Two lithium battery packs lie side by side on a drone's aluminium hatch, and this piece cushions them from below. Together they cover 142 x 175 mm, centred on the hatch, and weigh 3.27 kg, so a landing at 3 g presses them down with 96 N. From the hatch's centre, screw heads 5.7 mm across and 1.65 mm high stand up at x ±61.8, y ±68, and must never touch the packs' soft cases. Slots for the packs' straps begin at x ±71, and brackets stop the packs' ends at y ±91. Under the packs the hatch has seven lightening holes: one of 52 mm at its centre and six of 34 mm around it. Packs are changed several times a day, and the cushion has to stay in place without them; 100 are needed a year.

Soft pack cases over hard screw heads are the danger here, so thickness comes first. I use 6 mm closed-cell foam. Even squeezed to half, it keeps the packs 1.3 mm above the 1.65 mm heads. A landing presses on it with only 96 N. The hatch's lightening holes leave some 16,600 of the foam's 24,200 mm² backed, so that makes 0.006 MPa.

At 142 x 172 mm it supports the packs over their full width and nearly their full length. It stops at the strap slots, so the straps run free. The corners are rounded 6 mm, which makes them slower to peel when packs are dragged across.

Four 8 mm holes go over the screw heads with just over 1 mm to spare all round, so the foam lies flat on the hatch and does not tent over them. Its back is self-adhesive, so it stays put when the packs come out. A laser cuts outline and holes from sheet in one go, without a die.

The part in CadQuery (millimetres):

```python
"""Battery pad."""

import math
import cadquery as cq

BELLY_Z = 305
SKID_X = 188
LEG_Y = 68
LEG_SPLAY = 16
SLEEVE_D = 30
SKID_Z = SLEEVE_D / 2
LEG_TOP_X = SKID_X - (BELLY_Z - SKID_Z) * math.tan(math.radians(LEG_SPLAY))
SOCKET_SCREWS = [-43, -19]
PAD, PAD_HOLE = (142, 172, 6), 8  # half squeezed, it still keeps the packs 1.3 over the hatch's screws

pad = (
    cq.Workplane("XY")
    .box(*PAD, centered=(True, True, False))
    .edges("|Z")
    .fillet(6)
    .faces(">Z")
    .workplane(origin=(0, 0, PAD[2]))
    .rarray(2 * (LEG_TOP_X + SOCKET_SCREWS[0]), 2 * LEG_Y, 2, 2)
    .hole(PAD_HOLE)
)

result = pad
```
